- Job: pivot for a pair of swinging arms, one on each side of a steel box post. They carry powered leg braces that rise and fall with each step.
- Datum: the post's middle.
- Post: 40 wide, wall 4, with a 16 mm hole through both walls. The pin must not turn in it.
- Arms: 12 thick, inner faces 21.2 from the datum, with flanged composite bushes of bore 16.02. The flange, 1 thick, faces the post.
- The arms must be kept on, yet swing freely through 40°.
- Load: up to 2.5 kN on each arm.
- No lubrication; indoors.
- 240 a year.

One pin serves both arms, so their axes can't differ. It is turned from C45 between chuck and tailstock and blackened.

The middle 40 mm is 16.03 mm in diameter and is pressed through both walls of the post. The journals are 15.97 mm: they run with 0.05 mm of play in the bushes, and also pass through the post's holes during pressing.

Overall the pin is 67 mm long, so each end stands 0.3 mm outside its arm. A washer screwed against the end then clamps the pin and leaves the arm free. The M8 threads for that are 20 mm deep.

The load acts about 7 mm outside the post. That is 18 N m on a section hollowed by the thread, or 48 MPa. Pressure in a bush is about 13 MPa.

CAD program (CadQuery, mm):

```python
"""Arm pin."""

import cadquery as cq

SHAFT_F7 = {8: 0.02, 10: 0.02, 16: 0.03}  # journals in composite bushes are this much under size
LEAD_IN = 0.5  # chamfer on bores and shaft ends
PRESS = 0.03  # interference of pressed shafts and hubs
MAST = (40, 120, 4, 8)
ARM_T = 12
ARM_X = MAST[0] / 2 + 1.2
ARM_PIN = 16

ARM_PIN_HALF = ARM_X + ARM_T + 0.3

journal, hub = ARM_PIN - SHAFT_F7[ARM_PIN], MAST[0] / 2

result = (
    cq.Workplane("XY")
    .cylinder(2 * ARM_PIN_HALF, journal / 2)
    .faces("<Z or >Z")
    .edges()
    .chamfer(LEAD_IN)
    .union(cq.Workplane("XY").cylinder(2 * hub, (ARM_PIN + PRESS) / 2))
    .faces(">Z")
    .workplane(origin=(0, 0, 0))
    .hole(8, 20)
    .faces("<Z")
    .workplane(origin=(0, 0, 0))
    .hole(8, 20)
)
```
